Job: keep a pair of angular contact bearings in their housing when a ball screw pulls them outward with up to 12.5 kN.

Take the housing's end face as datum, with depth counted inward. The bore is 47 H7. The outer ring's face lies 2.0 deep, and the ring may be touched only between diameters 38 and 47, because everything inside that turns. The screw's collar, 28 across, runs out through the middle. The housing is aluminium, 100 wide and 96 high about the axis, and may be tapped around the bore.

The ring must be held without play whatever the housing's depth tolerance. In front, the ball nut's screws come to within 22 mm of the housing's face at the end of travel. Some belt dust is about; the bearings are sealed. Sixty a year.

The cap must press on the outer ring and on nothing else. It is turned from 6061-T6, with spigot, seat and bore in one chucking so that they run true.

The spigot is a ring from 38 to 46.9 across and 3.0 high. The bearing lies 2.0 deep, so at nominal sizes the flange stands 1.0 off the housing and the screws clamp the bearing. Bearings made for pairing may each be 0.25 narrow, which puts the ring 2.5 deep. With a spigot of 2.3 the flange would then land on the housing with 0.2 of play left; 3.0 leaves 0.5 for the tolerances of housing and cap. At 12.5 kN the spigot's 520 mm² bear 24 MPa.

The flange is 76 across and 10 thick. Four M5 screws on a 60 circle carry 3.1 kN each, about 220 MPa in the thread. With their 5 mm heads the whole stands 16.0 out of the 22 allowed. A bore of 30 leaves 1 mm round the collar, which holds back lint and crumbs; fine dust gets through, and is left to the bearings' own seals.

The part in CadQuery (millimetres):

```python
"""Bearing cap. z = 0 is the flange's inner face, 1.0 outside the housing's end face, and +z points into the housing."""

import cadquery as cq

CLEAR = {3: 3.2, 4: 4.5, 5: 5.5, 6: 6.6, 8: 9, 10: 11, 12: 13.5}  # ISO 273
THRUST_BEARING = (20, 47, 14)  # 7204 B: bore, outside, width
HOUSING_NECK = 38
CAP_D = 76
CAP_T = 10
CAP_SPIGOT = 3.0  # reaches the outer ring even when the pair is 0.5 narrow
CAP_BORE = 30
CAP_PCD = 60


def turned(points):
    """The solid of an outline of (radius, z) turned about z."""
    return cq.Workplane("XZ").polyline(points).close().revolve(360, (0, 0), (0, 1))


CAP_SPIGOT_D = THRUST_BEARING[1] - 0.1


def make_bearing_cap():
    cap = turned([(CAP_BORE / 2, -CAP_T), (CAP_D / 2 - 0.5, -CAP_T), (CAP_D / 2, 0.5 - CAP_T), (CAP_D / 2, 0), (CAP_SPIGOT_D / 2, 0), (CAP_SPIGOT_D / 2, CAP_SPIGOT - 0.5),
                  (CAP_SPIGOT_D / 2 - 0.5, CAP_SPIGOT), (HOUSING_NECK / 2, CAP_SPIGOT), (HOUSING_NECK / 2, 0), (CAP_BORE / 2, 0)])
    holes = (
        cq.Workplane("XY", origin=(0, 0, -CAP_T - 1))
        .polarArray(CAP_PCD / 2, 45, 360, 4)
        .circle(CLEAR[5] / 2)
        .extrude(CAP_T + CAP_SPIGOT + 2)
    )
    return cap.cut(holes)


result = make_bearing_cap()
```
